The inner ends of a small quadcopter's four arms are squeezed between two plates. This is the lower one. Positions are in mm from the middle of the body, x across and y along.

- The arms are 5 mm thick and 15.5 mm wide where they leave the body. They run toward motors at (±113, ±111).
- M3 screws pass through at (±15.25, ±15.25), (±13.4, ±29.5) and (±33.5, ±32.9).
- The outermost four are 14 mm bolts from above. Each passes a 2 mm upper plate, the arm and this plate, and ends in a lock nut 4 mm high.
- Spare M2 holes match the upper plate at (±10, ±10) and (±16, 0).
- At full thrust each arm's inner end presses down with about 90 N beside its screw at (±15.25, ±15.25).
- Used outdoors in dry weather. Low cost counts for more than the last gram.
- 3,000 a year.

The plate has to back four arms and carry 90 N at each root into a screw close by. The bending lever is short, so a flat sheet will do. I rout it from phenolic laminate, which is cheap and light and needs no tooling.

The bolts settle the thickness. Of their 14 mm, the upper plate, arm and nut take 11, which leaves 3. A 2 mm plate lets 1 mm of thread show beyond the lock nut.

The outline is an X that follows the arms. Its lobes are 15.5 mm wide, like the arms, and end 51.5 mm from the middle, 2.9 mm beyond the bolt holes. Between the lobes it curves in to 49 mm across and 64 mm along, which still leaves 2.4 mm outside the holes at (±13.4, ±29.5).

M3 holes are 3.2 mm and M2 holes 2.2 mm. A 9 x 31 mm slot opens the middle, with 1.6 mm corners that a 3 mm cutter can follow.

CAD program (build123d, mm):

```python
"""Clamp plate."""

import math
from build123d import *

M3_HOLE = 3.2
M2_HOLE = 2.2
MOTOR_X, MOTOR_Y = 113, 111
ARM_ANGLE = math.degrees(math.atan2(MOTOR_Y, MOTOR_X))
ROTORS = {
    "front left": (1, -1, 1, 89.5, 39),
    "front right": (-1, -1, -1, 88, 33),
    "rear right": (-1, 1, 1, 27, 48),
    "rear left": (1, 1, -1, 31, 60),
}
CORNERS = [rotor[:2] for rotor in ROTORS.values()]
PLATE_T = 2
WAIST = 24.5
BOW = 32
LOBE_L, LOBE_W = 51.5, 15.5
ARM_BOLT_U = 47
STACK = 30.5  # flight stack standard, M3
SMALL_STACK = 20  # small stack and video transmitter standard, M2
SPARE_X = 16
CLAMP_SLOT = (9, 31)
INSIDE_R = 1.6
MID_POST = (13.4, 29.5)


def on_arm(u, v=0):
    """x and y of a place on the rear left arm."""
    at = Vector(u, v).rotate(Axis.Z, ARM_ANGLE)
    return at.X, at.Y


def fourfold(x, y):
    return [(sx * x, sy * y) for sx, sy in CORNERS]


def both_sides(x, y):
    return [(x, y), (-x, y)]


ARM_BOLTS = fourfold(*on_arm(ARM_BOLT_U))
STACK_SCREWS = fourfold(STACK / 2, STACK / 2)
MID_POSTS = fourfold(*MID_POST)
SPARE_HOLES = fourfold(SMALL_STACK / 2, SMALL_STACK / 2) + both_sides(SPARE_X, 0)


def cross_outline():
    """The X with its four square-ended lobes."""
    sin, cos = math.sin(math.radians(ARM_ANGLE)), math.cos(math.radians(ARM_ANGLE))
    waist_r = (WAIST * sin - LOBE_W / 2) / (1 - sin)
    neck = (WAIST + waist_r * (1 - sin), waist_r * cos)
    with BuildSketch(mode=Mode.PRIVATE) as cross:
        with BuildLine():
            TangentArc((WAIST, 0), neck, tangent=(0, 1))
            Polyline(neck, on_arm(LOBE_L, -LOBE_W / 2), on_arm(LOBE_L, LOBE_W / 2))
            TangentArc((0, BOW), on_arm(LOBE_L, LOBE_W / 2), tangent=(1, 0))
            Polyline((0, BOW), (0, 0), (WAIST, 0))
        make_face()
        mirror(about=Plane.YZ)
        mirror(about=Plane.XZ)
    return cross.sketch_local


with BuildPart() as plate:
    with BuildSketch():
        add(cross_outline())
        RectangleRounded(*CLAMP_SLOT, INSIDE_R, mode=Mode.SUBTRACT)
    extrude(amount=PLATE_T)
    with Locations(*ARM_BOLTS, *STACK_SCREWS, *MID_POSTS):
        Hole(M3_HOLE / 2)
    with Locations(*SPARE_HOLES):
        Hole(M2_HOLE / 2)

result = plate.part
```
